- Holds the upper end of an air cylinder that pushes a screwdriver slide down.
- Cylinder: M22 × 1.5 end thread, 22 mm long, above a 28 mm shoulder. Its axis is upright, 26 mm in front of a back plate.
- Back plate: aluminium, 10 mm thick and 66 wide, with two 6.6 mm holes 38 apart, 9 mm above the shoulder's level and centred on the axis.
- A ledge on the plate, 4 mm deep, faces down 18 mm above the shoulder. It can take upward push.
- Load: 295 N up while driving, 247 N down while lifting, every few seconds.
- The cylinder must not work loose.
- Two per machine, 120 a year.

The push acts 26 mm in front of the plate, so the block sees 295 N × 0.026 m = 7.7 N m as well as the direct force. It is milled from aluminium 6061-T6, 56 mm wide and 18 high, and fills the space under the ledge. The ledge then takes the upward push, and the screws mainly hold the block against tipping.

The cylinder screws straight into an M22 × 1.5 thread through the full height. That is twelve pitches, set with threadlocker. Thread and outline are cut in one set-up.

Two M6 threads enter from the back, 17 mm deep and 38 apart, with at least 5 mm of metal between them and the cylinder's thread. The front bulges round the thread to leave 5 mm there and steps back on both sides, where less depth is needed. The block is anodised.

The part in CadQuery (millimetres):

```python
"""Cylinder block, drawn at its place in the machine: the cylinder's shoulder lies at z = 700, the back plate's front face at y = 82, and the block's front points to -y."""

import cadquery as cq

PITCH = {3: 0.5, 4: 0.7, 5: 0.8, 6: 1, 8: 1.25, 10: 1.5}
CYLINDER_THREAD = (22, 1.5)
BACK_Y = (82, 92)
CYLINDER_Y = 56
HEAD_BLOCK_Z = (700, 718)
HEAD_BLOCK_SCREWS = 19


def tapped(body, plane, points, size, depth):
    """Blind threads, drilled three pitches deeper. size: metric coarse."""
    pitch = PITCH[size]
    thread = plane.pushPoints(points).circle(size / 2).extrude(depth)
    drill = plane.pushPoints(points).circle((size - pitch) / 2).extrude(depth + 3 * pitch)
    return body.cut(thread).cut(drill)


def make_cylinder_block():
    height = HEAD_BLOCK_Z[1] - HEAD_BLOCK_Z[0]
    head = (
        cq.Workplane("XY", origin=(0, 0, HEAD_BLOCK_Z[0]))
        .polyline([(-28, BACK_Y[0]), (-28, 48), (-16, 46), (-9, 40), (9, 40), (16, 46), (28, 48), (28, BACK_Y[0])])
        .close()
        .extrude(height)
    )
    for x, y, r in [(28, 48, 2), (16, 46, 10), (9, 40, 5)]:
        head = (
            head.edges("|Z")
            .filter(lambda e: abs(abs(e.Center().x) - x) < 0.01 and abs(e.Center().y - y) < 0.01)
            .fillet(r)
        )

    bore = (
        cq.Workplane("XY", origin=(0, CYLINDER_Y, HEAD_BLOCK_Z[0]))
        .circle(CYLINDER_THREAD[0] / 2)
        .extrude(height)
    )
    head = head.cut(bore)

    back = cq.Workplane("XZ", origin=(0, BACK_Y[0], sum(HEAD_BLOCK_Z) / 2))
    return tapped(head, back, [(-HEAD_BLOCK_SCREWS, 0), (HEAD_BLOCK_SCREWS, 0)], 6, 17)


result = make_cylinder_block()
```
